- The frame of a track unit rocks under a steel arm. This pad softens the last 1.5 degrees before steel stops meet.
- Seat (the datum): a flat steel cap with two M12 threads, 140 mm apart across the frame.
- Arm: a flat steel underside. At the end of travel it stands 50 mm above the middle of the seat and slopes down outwards by 10 degrees. By then the pad should have given about 14 mm.
- Steel stop blocks stand at both ends, 202 mm apart.
- Each screw clamps a steel sleeve, 18 mm outside and 15 long, under a 24 mm washer. It is fitted from above.
- Mud, water, frost and sun.
- 400 a year.

Solid rubber of this size would be stiff, because it can bulge only at its outside. So I hollow the pad from below with thirteen cells, 26 mm square, with 7 and 9 mm walls that can buckle and recover. The cells are 46 mm deep in the middle row and 38 in the outer rows, where the top curves down.

The pad is 60 mm high, with 60 mm radii along the top so that the sloping arm rolls on to it instead of biting an edge. At 186 mm long it keeps 8 mm from each stop block.

It is pressed in natural rubber. The sides swell to 136 mm at 27 mm height, and the mould parts on that line. The screw pockets are open to the top. Under them 15.5 mm of rubber surrounds the 15 mm sleeves, so the washer nips it by half a millimetre. The 17.5 mm holes grip the sleeves.

CAD program (CadQuery, mm):

```python
"""Stop pad."""

import cadquery as cq

PAD_LENGTH = 186
PAD_SCREW_W = 70
PAD_FOOT = 15.5
PAD = [(-50, 0), (50, 0), (78, 28), (42, 60), (-42, 60), (-78, 28)]
PAD_SIDE_ROUND, PAD_TOP_ROUND = 22, 60
PAD_HOLE = 17.5
PAD_CELL, PAD_CELL_PITCH, PAD_CELL_DEPTH, PAD_POCKET = (26, 26), (33, 35), (46, 38), (14, 15, 48)


def pad_cells():
    """The hollows that let the stop pad give, open below."""
    (across, along), cells = PAD_CELL_PITCH, []
    outline = cq.Sketch().rect(*PAD_CELL).vertices().fillet(5)
    for column in (-1, 0, 1):
        cell = cq.Workplane("XY").placeSketch(outline).extrude(PAD_CELL_DEPTH[abs(column)], taper=1)
        for row in range(-2, 3):
            if column or abs(row * along) != PAD_SCREW_W:
                cells.append(cell.translate((column * across, row * along, 0)))
    return cells


pad = (
    cq.Workplane("XZ")
    .polyline(PAD)
    .close()
    .extrude(PAD_LENGTH / 2, both=True)
    .edges("|Y and (<X or >X)")
    .fillet(PAD_SIDE_ROUND)
    .edges("|Y and >Z")
    .fillet(PAD_TOP_ROUND)
)

for cell in pad_cells():
    pad = pad.cut(cell)

screws = [(0, -PAD_SCREW_W), (0, PAD_SCREW_W)]
for x, y in screws:
    pad = pad.cut(cq.Workplane(obj=cq.Solid.makeCone(*PAD_POCKET, pnt=cq.Vector(x, y, PAD_FOOT))))

pad = (
    pad.copyWorkplane(cq.Workplane("XY"))
    .pushPoints(screws)
    .circle(PAD_HOLE / 2)
    .cutThruAll()
)

result = pad
```
